Background: a pneumatic cylinder traps air at the end of its stroke to slow the load. The air escapes through a small bypass in the end cap, and this needle sets how fast.

Depths are from the cap's top face:
- bore 8 mm, 13 mm deep
- M6 × 1 thread from 14 to 27 mm
- clear hole 5 mm, to 30 mm, where the air enters from the side
- then a 3 mm hole with a sharp edge at 30.4 mm, where the air leaves.

Requirements:
- Close the 3 mm hole fully, and open it finely over about three turns.
- Be set with a screwdriver through a 6 mm hole in the cover, which lies on the cap.
- Never come out under pressure.
- Seal to the outside with an O-ring 5.5 × 1.5, and keep its setting.
- Air at 10 bar on average, with higher peaks; possible condensate.
- Quantity: 2,000 a year.

Condensate collects in the bypass, so the needle is turned from stainless steel 303, which resists it and cuts cleanly.

The cone falls from 4 to 2 mm over 6 mm, and meets the 3 mm edge halfway along. One turn lifts it 1 mm and opens π/4 × (3² - 2.67²) = 1.5 mm², which is fine enough to set by feel.

At 30 mm long, the needle's top lies 3.4 mm below the cap's face when shut, which gives it 3.4 turns until it meets the cover. Its 7.9 mm head can't pass the cover's 6 mm hole, so it stays captive.

The O-ring sits on a 5.6 mm floor in the 8 mm bore: 1.2 mm for a 1.5 mm cord, a 20% squeeze. Its friction also holds the setting. A relief behind the head lets the M6 thread run out, and a slot 1.2 mm wide takes the screwdriver.

The model, in build123d:

```python
"""Cushion needle, upright, with its top at z = 0: 3.4 mm below the cap's top face when shut."""

from collections import namedtuple
from build123d import *

LEAD_IN = 1
EDGE = 0.5
NEEDLE_L, HEAD_D, HEAD_L, STEM_D, TIP_D, CONE_L = 30, 7.9, 9, 4, 2, 6
THREAD_FROM, THREAD_TO, UNDERCUT_D = 11, 22, 4.6
SEAL_AT, SEAL_W, SEAL_D = 4.5, 2, 5.6  # for an O-ring 5.5 x 1.5
DRIVER_W = 1.2
DRIVER_DEEP = 1.5
Drilling = namedtuple("Drilling", "name d depth size length pitch seat seat_depth chamfer", defaults=[0] * 6)
NEEDLE_TAP = Drilling("needle thread", 5, 30, 6, 27, 1)
UNDER = (Align.CENTER, Align.CENTER, Align.MAX)


def span(u0, u1, v0, v1, mode=Mode.ADD):
    """A rectangle by its limits, in the sketch that is being drawn."""
    with Locations(((u0 + u1) / 2, (v0 + v1) / 2)):
        Rectangle(abs(u1 - u0), abs(v1 - v0), mode=mode)


def outline(*points, mode=Mode.ADD):
    """A polygon, anticlockwise, in the sketch that is being drawn."""
    Polygon(*points, align=None, mode=mode)


thread = NEEDLE_TAP.size / 2
with BuildPart() as needle:
    with BuildSketch(Plane.XZ):
        outline((0, 0), (0, -NEEDLE_L), (TIP_D / 2, -NEEDLE_L), (STEM_D / 2, CONE_L - NEEDLE_L),
                (STEM_D / 2, -THREAD_TO), (thread, LEAD_IN - THREAD_TO), (thread, -HEAD_L),
                (HEAD_D / 2 - EDGE, -HEAD_L), (HEAD_D / 2, EDGE - HEAD_L), (HEAD_D / 2, 0))
        span(UNDERCUT_D / 2, HEAD_D, -THREAD_FROM, -HEAD_L, Mode.SUBTRACT)
        span(SEAL_D / 2, HEAD_D, -SEAL_AT - SEAL_W / 2, -SEAL_AT + SEAL_W / 2, Mode.SUBTRACT)
    revolve(axis=Axis.Z)
    Box(2 * HEAD_D, DRIVER_W, DRIVER_DEEP, align=UNDER, mode=Mode.SUBTRACT)

result = needle.part
```
